The horn turns a servo's rotation into the push and pull of a linkage. Owners fit and remove it by hand. Heights count from its underside.

- Output shaft: 25-tooth spline, 5.9 mm across the tips and 5.4 mm at the roots, ending at z 3.5.
- Retaining screw from above: 2.6 mm thread, 8 mm long, head 5.4 mm across and 1.9 mm high, into the shaft's end.
- Linkage: pins up to 1.6 mm, 7 to 9 mm from the axis, with several directions to choose from.
- Servo case: its top is 0.5 mm below the horn. The horn and its screw may rise to z 8.
- Load: 0.62 N m at stall, or 83 N on one pin at 7.5 mm, in either direction.
- Outdoor use, vibration, knocks in the post.
- 100,000 a year.

Owners set up linkages in different directions, so a round disc serves better than a single arm. It is 21.2 mm across and 2.1 mm thick, with four rows of three 1.7 mm holes. The middle hole of each row is 7.5 mm from the axis and the outer two are 8.3 mm. One pin at stall presses on its hole with 83 / (1.6 x 2.1) = 25 MPa.

I injection mould it in unfilled nylon, which gives a little over the fine spline. The socket is 0.02 mm under the shaft's size, so it pushes on by hand without rattle, and a tapered mouth guides it. An 8.8 mm hub surrounds the socket.

The screw's head sits in a 6.2 mm well on a 0.9 mm floor, so tightening it pulls the horn down onto the shaft's end. A ring with eight small ribs surrounds the well.

The part in FreeCAD (millimetres):

```python
"""Horn."""

import math
import FreeCAD as App
import Part
from FreeCAD import Vector

DRAFT = 0.6
SPLINE_TEETH = 25
SPLINE_D = 5.9
SPLINE_ROOT_D = 5.4
SPLINE_TOP = 42.1
SPLINE_GRIP = 0.02  # the horn's socket is so much smaller, and pushes on by hand
HORN_D = 21.2
HORN_T = 2.1
HORN_TOP = 44.4
HORN_HUB_D, HORN_Z = 8.8, 38.6
HORN_ROW, HORN_PITCH, HORN_HOLE_D = 7.5, 3.5, 1.7
WELL_D, RING_D, RING_H, MOAT_D, MOAT_DEPTH, HORN_RIB_W, HORN_RIBS = 6.2, 7.2, 0.4, 9.1, 0.8, 0.45, 8
HORN_HOLE_CLEAR_D = 2.9
WELL_Z = SPLINE_TOP + 0.9
UP = Vector(0, 0, 1)


def drafted(z, d, height, angle=DRAFT):
    """A level disc extruded up (down, if height is negative), narrowing as it goes."""
    length = abs(height)
    pull = UP if height > 0 else -UP
    return Part.makeCone(d / 2, d / 2 - length * math.tan(math.radians(angle)), length, Vector(0, 0, z), pull)


def polar(r, angle, z):
    return Vector(r * math.cos(angle), r * math.sin(angle), z)


def serration(z, teeth, d, root_d, phase=0):
    """The outline of a spline or a straight knurl at height z."""
    step = 2 * math.pi / teeth
    corners = [(root_d, -0.42), (d, -0.1), (d, 0.1), (root_d, 0.42)]
    points = [polar(across / 2, math.radians(phase) + (k + f) * step, z) for k in range(teeth) for across, f in corners]
    return Part.Face(Part.makePolygon(points + points[:1]))


def spline(z, under, phase):
    """The 25 serrations of the Futaba 3F output, so much under their size."""
    return serration(z, SPLINE_TEETH, SPLINE_D - under, SPLINE_ROOT_D - under, phase)


top, floor = HORN_TOP - HORN_Z, WELL_Z - HORN_Z
horn = drafted(top - HORN_T, HORN_D, HORN_T)
horn = horn.makeFillet(0.15, [e for e in horn.Edges if e.CenterOfMass.z > top - 0.01])
horn = horn.fuse(drafted(top - HORN_T, HORN_HUB_D, HORN_T - top)).removeSplitter()

# Moat, ring and ribs round the screw's well
horn = horn.cut(drafted(top, MOAT_D, -MOAT_DEPTH, 5))
ring = drafted(top - MOAT_DEPTH, RING_D + 0.1, MOAT_DEPTH + RING_H, 2)
profile = [Vector(x, -HORN_RIB_W / 2, z) for x, z in [
    (WELL_D / 2, top - MOAT_DEPTH), (MOAT_D / 2 + 0.1, top - MOAT_DEPTH), (MOAT_D / 2 + 0.1, top),
    (RING_D / 2 - 0.1, top + RING_H - 0.05), (WELL_D / 2, top + RING_H - 0.05)]]
rib = Part.Face(Part.makePolygon(profile + profile[:1])).extrude(Vector(0, HORN_RIB_W, 0))
ribs = [rib.rotated(Vector(0, 0, 0), UP, k * 360 / HORN_RIBS) for k in range(HORN_RIBS)]
horn = horn.fuse(ring).removeSplitter()
horn = horn.multiFuse(ribs).removeSplitter()
horn = horn.cut(drafted(top + RING_H, WELL_D, floor - top - RING_H, 2))

# Four rows of three holes for the linkage
holes = []
for k in range(4):
    for y in (-HORN_PITCH, 0, HORN_PITCH):
        hole = Part.makeCylinder(HORN_HOLE_D / 2, HORN_T, Vector(HORN_ROW, y, top - HORN_T))
        holes.append(hole.rotated(Vector(0, 0, 0), UP, 90 * k))
horn = horn.cut(holes)

# Splined socket
horn = horn.cut(spline(0, SPLINE_GRIP, 0).extrude(Vector(0, 0, SPLINE_TOP - HORN_Z)))
horn = horn.cut(Part.makeCone(SPLINE_D / 2 + 0.2, SPLINE_ROOT_D / 2 - 0.1, 0.55))
horn = horn.cut(Part.makeCylinder(HORN_HOLE_CLEAR_D / 2, top))

result = horn.removeSplitter()
Part.show(result)
```
